Six M5 screws with 15 mm washers hang the tank unit of a spraying drone, 12.5 kg when full, from a moulded nylon floor only 2.2 mm thick; this part spreads the pull of three of them, so each aircraft has two and we need 600 a year. Measured from the body's axis, its screws stand at radius 165 mm, at 30, 90 and 150 degrees, each up to 1.5 mm out of place because the tank's shrinkage varies, and at full thrust (2.15 g) each pulls about 44 N. The floor is flat and free between radii 154 and 190 mm, but raised recesses for the spray booms cross it at 0 and 180 degrees, 16 mm to either side, and the bay can get damp.

The pull comes at three points of a thin floor, so the part is a flat plate that bears on a long strip of it. A full ring would run into the boom recesses at 0 and 180 degrees; an arc of 132 degrees stops well short of them and still reaches 17 mm past the outer screws before its rounded ends.

It is 16 mm wide, from radius 157 to 173, inside the free band. The holes are 8.5 mm, which gives an M5 screw 1.75 mm of room each way for the tank's scatter, and the 15 mm washer still covers them.

I choose 2 mm 6061-T6, laser cut, since a flat outline needs no tool at this volume. Anodising protects it in the damp bay.

CAD program (OpenSCAD, mm):

```openscad
// Mounting arc.

$fn = 96;

TANK_BOLT_R = 165;
ARC_W = 16;
ARC_T = 2;
ARC_SPAN = 132;
TANK_HOLE_D = 8.5;

ARC_STEPS = 2 * ARC_SPAN;
CAP_STEPS = $fn / 2;

function polar(radius, angle) = radius * [cos(angle), sin(angle)];

function ring(count, radius, start = 0) =
    [for (k = [0 : count - 1]) polar(radius, start + 360 * k / count)];

TANK_BOLTS = ring(6, TANK_BOLT_R, 30);

// Arc-shaped slot with round ends, counterclockwise from the start angle
module slot_arc(radius, start, span, width) {
    end = start + span;
    polygon(concat(
        // outer edge
        [for (i = [0 : ARC_STEPS])
            polar(radius + width / 2, start + span * i / ARC_STEPS)],
        // round end
        [for (i = [1 : CAP_STEPS - 1])
            polar(radius, end) + polar(width / 2, end + 180 * i / CAP_STEPS)],
        // inner edge
        [for (i = [0 : ARC_STEPS])
            polar(radius - width / 2, end - span * i / ARC_STEPS)],
        // round start
        [for (i = [1 : CAP_STEPS - 1])
            polar(radius, start) + polar(width / 2, start + 180 + 180 * i / CAP_STEPS)]
    ));
}

linear_extrude(height = ARC_T)
    difference() {
        slot_arc(TANK_BOLT_R, 90 - ARC_SPAN / 2, ARC_SPAN, ARC_W);
        for (k = [0 : 2])
            translate(TANK_BOLTS[k])
                circle(d = TANK_HOLE_D);
    }
```
